- Job: joins a router's upright Z unit to the blocks that run along its gantry.
- Datum: cross screw axis, seen from the tool; x right, y up, in mm.
- Behind:
  - four guide blocks, 45 square, centred at (±28, ±57.15); M5 threads 30 x 32 apart
  - nut bracket, M6 threads at (0, ±19.05)
  - end switches at y = 103 face forward and must sense this plate as it passes 2 mm in front of them
- In front: two Z end plates, 12.7 thick, at y = -128.45 and 138.25. Each has M6 threads at x = ±25.4 and 5 mm dowels, standing out 7, at x = ±45.5. Between them the slide moves up and down, its back 1.4 in front of this plate.
- Also carried: M12 switch at (0, 97.2), M5 cable post at (-41.5, 128.2), M4 cable clip on the left edge at y = 118.2.
- Load: at stall, the Z screw forces the end plates apart with 2,370 N, 25.4 in front of this plate.
- 50 a year, among chips.

Two sets of guides meet on this plate, so flat, parallel faces matter more than strength. It is 6061-T6, 12.7 thick, milled on both sides.

At 101.6 x 279.4 it backs all four blocks and ends flush with the outer faces of the two Z end plates. Its plain metal back also trips the end switches.

At stall, the Z screw bends the plate with at most 2,370 x (25.4 + 6.35) = 75 N m. With a row of four counterbores taken off the full thickness, that is about 44 MPa, and the direct pull adds 3, well within the alloy's strength.

The block and bracket screws are sunk from the front, which leaves the face clear for the moving slide. The Z end plates are screwed from behind through 6.6 mm holes, and dowel holes of 5.04 place them. Switch, post and clip have threads in the plate itself, so they need no brackets.

The model, in CadQuery:

```python
"""Carriage plate. Seen from the tool's side, level with the X screw."""

import cadquery as cq

MODULE = 38.1
PLATE = 12.7
PITCH = {3: 0.5, 4: 0.7, 5: 0.8, 6: 1, 8: 1.25, 10: 1.5, 12: 1}
TAP_DRILL = {3: 2.5, 4: 3.3, 5: 4.2, 6: 5, 8: 6.8, 10: 8.5, 12: 11}
CLEAR = {3: 3.4, 4: 4.5, 5: 5.5, 6: 6.6, 8: 9, 12: 12.5}
COUNTERBORE = {5: (9.5, 5.4), 6: (11, 6.4)}
PIN_DRILL = 4.8
DOWEL_HOLE, DOWEL_DEPTH = 5.04, 8
Z_PLATE_DOWELS = 91
BLOCK_HOLES = (30, 32, 2, 2)
CAP_THREAD = 7.5
BEAM_TOP = 1264
BEAM_H = 152.4
BEAM_PITCH = BEAM_H - MODULE
X_SCREW_Z = BEAM_TOP - BEAM_H / 2
CARRIAGE_X = 11
X_BRACKET_BOLTS = 38.1
CARRIAGE_W, CARRIAGE_H, CARRIAGE_BOTTOM = 101.6, 279.4, 1053
X_BLOCKS = (56, BEAM_PITCH, 2, 2)
Z_PLATE_BOLTS = 50.8
Z_SWITCH_Z = 1285
TOW_X = CARRIAGE_X + 41.5
TOW_Z = 1316
CLIP_Z = 1306


def grid(dx, dy, nx, ny):
    return [((i - (nx - 1) / 2) * dx, (j - (ny - 1) / 2) * dy) for i in range(nx) for j in range(ny)]


def about(centres, pattern):
    return [(u + x, v + y) for u, v in centres for x, y in pattern]


CARRIAGE_MID = CARRIAGE_BOTTOM + CARRIAGE_H / 2 - X_SCREW_Z
Z_PLATE_ATS = about([(0, CARRIAGE_MID)], grid(0, CARRIAGE_H - PLATE, 1, 2))
Z_PLATE_SCREWS = about(Z_PLATE_ATS, grid(Z_PLATE_BOLTS, 0, 2, 1))
Z_PLATE_PINS = about(Z_PLATE_ATS, grid(Z_PLATE_DOWELS, 0, 2, 1))

plate = (
    cq.Workplane("XY", origin=(0, CARRIAGE_MID, 0))
    .box(CARRIAGE_W, CARRIAGE_H, PLATE, centered=(True, True, False))
    .faces(">Z")
    .workplane(origin=(0, 0, PLATE))
    .pushPoints(Z_PLATE_SCREWS)
    .hole(CLEAR[6])
    .pushPoints(about(grid(*X_BLOCKS), grid(*BLOCK_HOLES)))
    .cboreHole(CLEAR[5], *COUNTERBORE[5])
    .pushPoints(grid(0, X_BRACKET_BOLTS, 1, 2))
    .cboreHole(CLEAR[6], *COUNTERBORE[6])
    # Blind dowel holes, drilled 2 past the reamer.
    .pushPoints(Z_PLATE_PINS)
    .hole(DOWEL_HOLE, DOWEL_DEPTH)
    .pushPoints(Z_PLATE_PINS)
    .hole(PIN_DRILL, DOWEL_DEPTH + 2)
    # A thread at its major diameter; a blind one is drilled two pitches deeper.
    .pushPoints([(CARRIAGE_X - TOW_X, TOW_Z - X_SCREW_Z)])
    .hole(5)
    .pushPoints([(0, Z_SWITCH_Z - X_SCREW_Z)])
    .hole(12)
    .faces("<X")
    .workplane(origin=(-CARRIAGE_W / 2, CLIP_Z - X_SCREW_Z, PLATE / 2))
    .pushPoints([(0, 0)])
    .hole(4, CAP_THREAD)
    .pushPoints([(0, 0)])
    .hole(TAP_DRILL[4], CAP_THREAD + 2 * PITCH[4])
)

result = plate
```
